Twelve times a year we need a support behind a router's cross carriage for the moving end of its drag chain. The carriage's back is an upright 8 mm aluminium plate. Positions are x to the right of its centreline and y behind its rear face. The chain's end lies level, 50 mm above the guide beam's middle, and covers x = -11 to 25 and y = 19 to 81; its two M4 screws are at x = -6, y = 23 and 77. A sheet-metal pulley guard stands at the same level against the plate, centred on x = -12, with M4 screws at x = -19 and -5, y = 7. Chain and cables load the support with about 10 N as the carriage travels. Below that level, the plate is free for 33 mm between x = -39 and 39, and has two M5 threads at x = -18 and 18, 18 mm down.

A level shelf and an upright flange are all that is asked, so a piece of aluminium angle does it: sawn to 50 mm, its legs cut down to 85 and 30 mm from a larger stock size, drilled and tapped, with no folding or welding. The shelf is 85 mm deep, 4 mm more than the chain's end needs, and its 50 mm length ends level with the chain's end at x = 25.

The flange hangs 30 mm down the plate. Two M5 screws pass 5.5 mm holes at 18 mm either side of the middle and 18 mm below the top.

The metal is 4 mm thick, which gives the guard's M4 screws more than five turns of thread, so no nuts are needed beneath. The chain's screws pass through 4.5 mm holes. At 50 mm from the plate, 10 N bends the shelf with 500 N mm, or 4 MPa. The weight is therefore no concern, and the thread sets the thickness.

CAD program (build123d, mm):

```python
"""Cable bracket. Carries the moving end of the X chain, and the pulley guard.

Drawn upside down: the shelf's top lies on z = 0 and z points down, x points to the left, and y runs back from the plate.
"""

from collections import namedtuple
from build123d import *

UP = (0, 0, 1)
DOWN = (0, 0, -1)
RIGHT = (1, 0, 0)
BACK = (0, 1, 0)
SIDES = (1, -1)
STANDING = (Align.CENTER, Align.CENTER, Align.MIN)
PITCH = {2: 0.4, 3: 0.5, 4: 0.7, 5: 0.8, 6: 1, 8: 1.25, 12: 1.75}
Bore = namedtuple("Bore", "at d depth kind way blind sink counter pitch", defaults=("drill", DOWN, False, 0, None, 0))
Series = namedtuple("Series", "cell rows cells mouth vee lip cavity shoulder floor core web")
BEAM = Series(cell=25, rows=2, cells=2, mouth=6.2, vee=10, lip=2.4, cavity=12.5, shoulder=4.6, floor=7.5, core=5, web=2.2)
BEAM_W = BEAM.cell * BEAM.cells
CARRIAGE_REAR = 50
PLATE = 8
PLATE_GAP = BEAM_W / 2 + 2
X_MOTOR = (-12, 33)
GUARD_SCREW = 7
CHAIN_END_L = 36
GRIP_T = 10
GRIP_SCREW = 27
GRIP_X = GRIP_T / 2 - CHAIN_END_L  # from the pin of a chain's last link
TRAY_W = 70
TRAY_Y = CARRIAGE_REAR + TRAY_W / 2
X_CHAIN_END = 25
BRACKET_L, BRACKET_W, BRACKET_H, BRACKET_T, BRACKET_SCREW = 2 * X_CHAIN_END, 85, 30, 4, (18, 18)


def frame(origin, z=UP, x=None):
    """A place with its z and x directions."""
    return Plane(origin=origin, z_dir=z, x_dir=x or (BACK if z[0] else RIGHT)).location


def core_depth(hole):
    """A blind thread's core is drilled three pitches deeper than it is tapped."""
    return hole.depth + (3 * PITCH[hole.d] if hole.kind == "tap" else 0)


def drill(holes):
    """Cuts a list of holes into the part being built."""
    for hole in holes:
        with Locations(frame(hole.at, hole.way)):
            Cylinder(hole.d / 2, hole.depth, align=STANDING, mode=Mode.SUBTRACT)
            if hole.blind:
                core = (hole.d - (PITCH[hole.d] if hole.kind == "tap" else 0)) / 2
                Cylinder(core, core_depth(hole), align=STANDING, mode=Mode.SUBTRACT)
                with Locations((0, 0, core_depth(hole))):
                    Cone(core, 0, 0.6 * core, align=STANDING, mode=Mode.SUBTRACT)
            if hole.sink:
                Cone(hole.sink / 2, hole.d / 2, (hole.sink - hole.d) / 2, align=STANDING, mode=Mode.SUBTRACT)
            if hole.counter:
                Cylinder(hole.counter[0] / 2, hole.counter[1], align=STANDING, mode=Mode.SUBTRACT)


BRACKET_HOLES = [
    *[Bore((s * GUARD_SCREW - X_MOTOR[0], GUARD_SCREW, 0), 4, BRACKET_T, "tap", UP) for s in SIDES],
    *[Bore((s * BRACKET_SCREW[0], 0, BRACKET_SCREW[1]), 5.5, BRACKET_T, way=BACK) for s in SIDES],
    *[Bore((-X_CHAIN_END - GRIP_X, TRAY_Y + s * GRIP_SCREW - PLATE_GAP - PLATE, 0), 4.5, BRACKET_T, way=UP) for s in SIDES]]

corner = (Align.CENTER, Align.MIN, Align.MIN)
with BuildPart() as part:
    Box(BRACKET_L, BRACKET_W, BRACKET_T, align=corner)
    Box(BRACKET_L, BRACKET_T, BRACKET_H, align=corner)
    drill(BRACKET_HOLES)

result = part.part
```
